A sliding valve directs a breaker's blow. It runs in a sleeve bored 35 mm from 0 to 61 and 30 mm from there on. Four 18 mm windows lie at each of three stations: return at 65, working chamber at 136, supply at 178. Pilot oil enters by 6 mm holes at 14, supply oil by others at 194.5. In front the valve stops on a 118 degree cone, 37 mm wide at 0; behind, on a flat plug at 208. Forward, it must join chamber to return; back, chamber to supply, at over 10 L/s. The pilot pressure only starts the backward move, then leaks away, yet the valve must stay back until the pilot line is vented. Supply reaches 170 bar. For service it must draw out rearwards, bringing the sleeve with it.

No spring is needed if the ends differ. Supply always pushes on the 30 mm rear end, and the 35 mm head overcomes it by 255 mm2 when pressurised. To hold it there, a groove meets the supply windows after 1.5 mm of travel and feeds the head through two 2 mm holes and a drilled core.

The valve's stem ends at 195, so it travels 13 mm. Its neck runs from 67 to 163: either window opens by 7 mm while the other stays lapped by 6. The neck is 16 mm thick, which leaves 506 mm2 round it for the flow. Its hollow section carries 12 kN with 83 MPa.

At each end the head or body covers most of a 6 mm hole, which slows the landing. Small grooves balance the lands, which run with 0.03 mm of least play. The valve is turned from 16MnCr5, drilled, carburised and ground. The rear stem stays soft and has an M8 thread for a puller screw.

The part in FreeCAD (millimetres):

```python
"""Valve. Its neck joins the rear chamber to return when it lies forward, and to supply when it lies back."""

import FreeCAD as App
import Part
from FreeCAD import Vector
from math import radians, tan

CYL_L = 430
POINT = tan(radians(31))
ROOT_R = 2
SHOULDER_R = 1
REAR_X = 338
PORT_X = 267
FEED_X = 380
VALVE_X = 202
VALVE_STROKE = 13
VALVE_PLAY = 0.03
SPOOL_D = 30
SPOOL_HEAD_D = 35
SPOOL_NECK_D = 16
STOP_D = 14
STEM_D = 18
WINDOW_D = 18
SPOOL_NOSE, SPOOL_HEAD_END, SPOOL_L, SUPPLY_OPENING, RETURN_OPENING = 12, 40, 183, 7, 7
HOLD_LAP, HOLD_W, HOLD_FLOOR, HOLD_R, HOLD_D = 1.5, 2.5, 27.5, 0.5, 2
HOLD_WAYS = [(8.5, 0, 100), (6.5, 100, 177)]  # the core's two steps, as (diameter, from, to) behind the nose
VALVE_BALANCE_R, VALVE_BALANCE_X = 0.5, (20, 26, 32, 52, 58, 64, 172, 178)
VALVE_PLUG_L = 20
PULLER_D, PULLER_PITCH, PULLER_TAPPED, PULLER_DRILLED = 8, 1.25, 10, 14
VALVE_ROOM = CYL_L - VALVE_X - VALVE_PLUG_L
VALVE_L = VALVE_ROOM - VALVE_STROKE
CONE_D = 37
WINDOWS = [x - VALVE_X for x in (PORT_X, REAR_X, FEED_X)]  # return, rear chamber, supply
NECK_FROM = WINDOWS[0] + WINDOW_D / 2 - RETURN_OPENING
NECK_TO = WINDOWS[2] - WINDOW_D / 2 + SUPPLY_OPENING - VALVE_STROKE
HOLD_X = WINDOWS[2] - WINDOW_D / 2 - HOLD_LAP - HOLD_W / 2
SPOOL, SPOOL_HEAD = SPOOL_D - VALVE_PLAY, SPOOL_HEAD_D - VALVE_PLAY
VALVE = [*[((d - CONE_D) / 2 * POINT, d) for d in (STOP_D / 2, STOP_D)], (SPOOL_NOSE, STOP_D), (SPOOL_NOSE, SPOOL_HEAD),
         (SPOOL_HEAD_END, SPOOL_HEAD), (SPOOL_HEAD_END, SPOOL), (SPOOL_L, SPOOL), (SPOOL_L, STEM_D), (VALVE_L - 0.5, STEM_D), (VALVE_L, STEM_D - 1)]
VALVE_BALANCE = [(x, SPOOL_HEAD if x < SPOOL_HEAD_END else SPOOL) for x in VALVE_BALANCE_X]
X_AXIS = Vector(0, 0, 0), Vector(1, 0, 0)


def turn(outline):
    """Revolves an outline of (x, diameter) about the x axis."""
    points = [Vector(x, d / 2, 0) for x, d in outline]
    return Part.Face(Part.makePolygon(points + points[:1])).revolve(*X_AXIS, 360)


def hole(d, depth, start, way=1, point=0):
    """A drill on the x axis, going rearward, to +x (way=1), or forward (way=-1) from start."""
    end = start + way * depth
    return turn([(start, 0), (start, d), (end, d), (end + way * d / 2 * point, 0)])


def groove(x, width, floor_d, root_r):
    """The ring to cut from the outside of a piece that lies along x."""
    end, floor, top = x + width, floor_d / 2, floor_d * 1.5
    z = Vector(0, 0, 1)
    section = Part.Wire([
        Part.makeLine(Vector(x, top, 0), Vector(x, floor + root_r, 0)),
        Part.makeCircle(root_r, Vector(x + root_r, floor + root_r, 0), z, 180, 270),
        Part.makeLine(Vector(x + root_r, floor, 0), Vector(end - root_r, floor, 0)),
        Part.makeCircle(root_r, Vector(end - root_r, floor + root_r, 0), z, 270, 360),
        Part.makeLine(Vector(end, floor + root_r, 0), Vector(end, top, 0)),
        Part.makeLine(Vector(end, top, 0), Vector(x, top, 0)),
    ])
    return Part.Face(section).revolve(*X_AXIS, 360)


def balancing_groove(x, d, r):
    return Part.makeTorus(d / 2, r, Vector(x, 0, 0), Vector(1, 0, 0))


def circles_at(piece, x):
    """The round edges at a station, from the root outward."""
    circles = [e for e in piece.Edges if isinstance(e.Curve, Part.Circle) and abs(e.Curve.Center.x - x) < 0.1]
    return sorted(circles, key=lambda e: e.Curve.Radius)


valve = turn([(VALVE[0][0], 0), *VALVE, (VALVE_L, 0)])
valve = valve.makeFillet(SHOULDER_R, [circles_at(valve, x)[0] for x in (SPOOL_NOSE, SPOOL_HEAD_END, SPOOL_L)])
valve = valve.cut(groove(NECK_FROM, NECK_TO - NECK_FROM, SPOOL_NECK_D, ROOT_R))
for x, d in VALVE_BALANCE:
    valve = valve.cut(balancing_groove(x, d, VALVE_BALANCE_R))
valve = valve.cut(groove(HOLD_X - HOLD_W / 2, HOLD_W, HOLD_FLOOR, HOLD_R))
for d, _, depth in HOLD_WAYS:
    valve = valve.cut(hole(d, depth, VALVE[0][0], point=POINT))
valve = valve.cut(Part.makeCylinder(HOLD_D / 2, SPOOL_D, Vector(HOLD_X, 0, -SPOOL_D / 2)))

# puller thread
valve = valve.cut(hole(PULLER_D, PULLER_TAPPED, VALVE_L, -1))
valve = valve.cut(hole(PULLER_D - PULLER_PITCH, PULLER_DRILLED, VALVE_L, -1, POINT))

result = valve
Part.show(result)
```
